A small lever on a prosthetic knee frees it for cycling. This part blocks the lever until the wearer pulls a knob.

- The lever is 5.7 mm thick and turns on a thread of 0.5 mm pitch. It stands 0.3 mm above the damper's base for walking and, a quarter turn further in, 0.175 mm for cycling. The part runs through it, 6 mm from its axis.
- Lever hole, from the underside: 4.2 mm to 2.4 mm deep, 3.6 mm to 4.9 mm, then 2.6 mm through.
- Base holes at both ends of the swing: 2.2 mm across, 1.7 mm deep.
- A coil spring, 3.4 mm outside and 2.7 mm inside, sits in the 3.6 mm step and pushes toward the base.
- The knob has an M2 thread, is 4.6 mm high and rests on the lever's outer face.
- Pull: 1.8 mm, ended by a stop.
- A 100 N knock at the lever's tip, 9 mm out, must not move it.
- Rain and mud. 400 a year.

The knock puts 100 × 9 / 6 = 150 N on the nose. At 2 mm diameter, and with the force about 0.95 mm from its root, bending is near 180 MPa, which 303 stainless bears in the wet without a coating.

The nose is 1.6 mm long. It stands 1.3 mm deep in the base for walking and 1.425 mm for cycling, so the 1.8 mm pull lifts it clear by 0.5 mm and 0.375 mm.

Above it a collar, 4.1 mm across and 0.6 mm thick, does three jobs:

- it guides the pin in the lever's 4.2 mm bore;
- it carries the spring;
- it meets the bore's floor after 1.8 mm and ends the pull.

The 2.5 mm stem fits inside the spring and ends flush with the lever. There a shoulder stops the knob on its M2 thread, with a short relief groove so that it screws fully home.

All of it is round. Thread, stem and collar are turned on the bar, the nose with the pin held by its stem.

The model, in build123d:

```python
"""Latch pin. Its nose stands in a hole of the base until the knob is pulled. Origin under its collar."""

from build123d import *

LEVER_FLOOR = -23.5
SPOOL_HEAD = -31.5
LEVER_GAP = 0.3
CYCLING_HEAD = -29.5
LATCH_NOSE, LATCH_COLLAR, LATCH_STEM, LATCH_THREAD, LATCH_RELIEF = (2, 1.6), (4.1, 0.6), 2.5, 2, 1.2
KNOB = (8, 4.6)
LEVER_T, CYCLING_T = (LEVER_FLOOR - LEVER_GAP - head for head in (SPOOL_HEAD, CYCLING_HEAD))


def outline(plane, corners, radii=0):
    """A closed polygon on a plane, with a radius (or 0) at each corner."""
    with BuildSketch() as sketch:
        Polygon(*corners, align=None)
        for corner, radius in zip(corners, radii if isinstance(radii, list) else [radii] * len(corners)):
            if radius:
                fillet(sketch.vertices().sort_by_distance((*corner, 0))[0], radius)
    return plane * sketch.sketch


def half_section(*corners, radii=0):
    """The half section (radius, z) of a turned piece."""
    return outline(Plane.XZ, corners, radii)


def ring(outside, inside, start, end, edge=0):
    """The half section of a tube or disc, with its outer edges chamfered."""
    r, bore = outside / 2, inside / 2
    rim = [(r - edge, start), (r, start + edge), (r, end - edge), (r - edge, end)] if edge else [(r, start), (r, end)]
    return half_section((bore, start), *rim, (bore, end))


def groove(root, start, width):
    """Cuts an outside groove down to the root diameter."""
    revolve(ring(root + 12, root, start, start + width), mode=Mode.SUBTRACT)


(nose, nose_l), (collar, collar_t), stem, r, end = LATCH_NOSE, LATCH_COLLAR, LATCH_STEM / 2, LATCH_THREAD / 2, CYCLING_T + KNOB[1]
with BuildPart() as pin:
    revolve(half_section((0, -nose_l), (nose / 2 - 0.2, -nose_l), (nose / 2, 0.2 - nose_l), (nose / 2, 0), (collar / 2, 0), (collar / 2, collar_t), (stem, collar_t),
                         (stem, CYCLING_T), (r, CYCLING_T), (r, end - 0.25), (r - 0.25, end), (0, end)))
    groove(LATCH_THREAD - 0.5, CYCLING_T, LATCH_RELIEF)

result = pin.part
```
